Two of a quadcopter's four rotors turn clockwise seen from above, each with two folding blades. Design that blade; four per craft make 200,000 a year.

It turns on a boss up to 3.6 mm across, 7.3 mm from the rotor axis, in a gap 3.4 mm high. A curved washer in the gap, flattened to 0.4 mm, gives light friction. The hub's middle block stands 4.4 mm from the pivot, and the blade must swing 95 degrees each way past it. On the way it must also clear two screw heads and the motor. The heads, 3.8 mm across and 2 mm high, stand on the gap's floor 4.7 mm from the rotor axis, square to the line through the pivots. The motor's top is 14.4 mm across and lies 1.6 mm below that floor; from there its rim slopes down, 1.3 mm lower at 20.8 mm across and 2.5 mm lower at the full 23.2 mm. Nothing may reach beyond 100 mm from the rotor axis.

Each blade lifts 0.72 N in hover at about 5,900 rpm and 1.7 N at 9,000 rpm. Hover efficiency decides flight time, so use the radius. Spin alone must hold the blade straight. It flies outdoors in dry weather and will now and then hit grass.

Long flight wants a large disc, so the tip lies at 95.9 mm from the rotor axis. Nylon with 30 % glass is stiff enough for a thin blade and survives knocks; it is moulded, with the gate at the root.

Seen from above, the blade is widest, about 22 mm, at a radius of 30 mm, and narrows toward the tip. The blade's slope falls from 19 degrees there to 10 degrees at 84 mm, since the outer part moves faster. The nose is round and the trailing edge 0.3 mm thick. Ahead of that edge the rear half stays at least 0.8 mm thick over most of the span, so that the melt reaches it. This costs some drag.

The root is 3 mm thick with a radius of 3.7 mm and a bore of 3.72 mm. At 9,000 rpm a blade of about 2.3 g, centred 43 mm out, pulls with 0.0023 × 0.043 × 942² = 88 N. The 11 mm² beside the bore carry that at 8 MPa.

The model, in CadQuery:

```python
"""Blade B."""

import math
import cadquery as cq

SLIP = 0.12  # a moulded hole is this much wider than the pin or the glued part in it
PIVOT_X = 7.3
PIVOT_D = 3.6
ROOT_R = 3.7
ROOT_T = 3
BLADE_ROWS = [(8.5, 3.1, -3.1, -0.3, -0.3, 2), (12, 4.1, -4.2, 0, -0.6, 2), (15, 4.7, -6.1, 0.3, -1.6, 1.9), (18, 5.2, -9.3, 0.6, -3.4, 1.9),
              (21, 5.7, -12.2, 0.8, -5, 1.8), (25, 6.2, -14.5, 1.1, -6.1, 1.8), (30, 6.7, -15.2, 1.4, -6.2, 1.7), (36, 7, -14.2, 1.7, -5.4, 1.6),
              (45, 7.2, -12.2, 2, -4, 1.5), (55, 7.1, -10.2, 2.2, -2.6, 1.4), (65, 6.7, -8.4, 2.4, -1.4, 1.3), (75, 6.1, -6.6, 2.5, -0.3, 1.2),
              (84, 5.3, -5.2, 2.5, 0.6, 1.1), (90, 4.4, -4.1, 2.4, 1.1, 1), (93.5, 3.2, -3, 2.3, 1.4, 1), (95.3, 1.8, -1.7, 2.1, 1.6, 0.9), (95.9, 0.6, -0.5, 1.9, 1.8, 0.6)]
BLADE_EDGE, BLADE_CAMBER = 0.3, 0.035  # thickness of the trailing edge; camber over chord
BLADE_STATIONS = (0, 0.016, 0.06, 0.14, 0.25, 0.39, 0.56, 0.72, 0.84, 0.93, 1)  # along the chord
BLADE_WALL = 0.85  # the section stays this full until it runs out to the trailing edge, so that the melt gets there


def blade_line(row, side):
    """Points from the round nose to the trailing edge: of the back (side 1) or the face (-1)."""
    radius, y0, y1, z0, z1, thickness = row
    points = []
    for t in BLADE_STATIONS:
        swell = 2.6 * math.sqrt(t) * (1 - t)  # thickest at a third of the chord
        camber = 4 * BLADE_CAMBER * (y0 - y1) * t * (1 - t)
        wall = min(BLADE_WALL, thickness) if t > 1 / 3 else 0
        half = (BLADE_EDGE if t == 1 else wall + (thickness - wall) * swell) / 2
        points.append(cq.Vector(radius - PIVOT_X, y0 + (y1 - y0) * t, z0 + (z1 - z0) * t + camber + side * half))
    return points


def blade_foil():
    sections = []
    for row in BLADE_ROWS:
        points = blade_line(row, -1)[:0:-1] + blade_line(row, 1)
        spline = cq.Edge.makeSpline(points, parameters=list(range(len(points))))
        sections.append(cq.Wire.assembleEdges([spline, cq.Edge.makeLine(points[-1], points[0])]))
    return cq.Workplane(obj=cq.Solid.makeLoft(sections))


def root_pad():
    """The outline runs round a circle of radius 2.3 at x = 4.3 and one of radius 3 at x = 1."""
    c = (3 - 2.3) / (4.3 - 1)
    s = math.sqrt(1 - c * c)
    return (
        cq.Workplane("XY")
        .moveTo(4.3 + 2.3 * c, -2.3 * s)
        .threePointArc((4.3 + 2.3, 0), (4.3 + 2.3 * c, 2.3 * s))
        .lineTo(1 + 3 * c, 3 * s)
        .threePointArc((1 - 3, 0), (1 + 3 * c, -3 * s))
        .close()
        .extrude(ROOT_T / 2)
    )


def make_blade_a():
    """Turns anticlockwise seen from above; its origin is the middle of the pivot."""
    dimple = cq.Workplane("XY", origin=(4.6, 0, 0.7)).circle(2.4 / 2).extrude(1.3)
    pivot = cq.Workplane("XY").circle((PIVOT_D + SLIP) / 2).extrude(2, both=True)
    return (
        blade_foil()
        .union(cq.Workplane("XY").circle(ROOT_R).extrude(ROOT_T / 2, both=True))
        .union(root_pad())  # a solid pad from the root onto the blade, flush with the root's top; it gets a blind dimple 0.8 deep
        .cut(dimple)
        .cut(pivot)
    )


part = make_blade_a()

result = part.mirror("XZ")
```
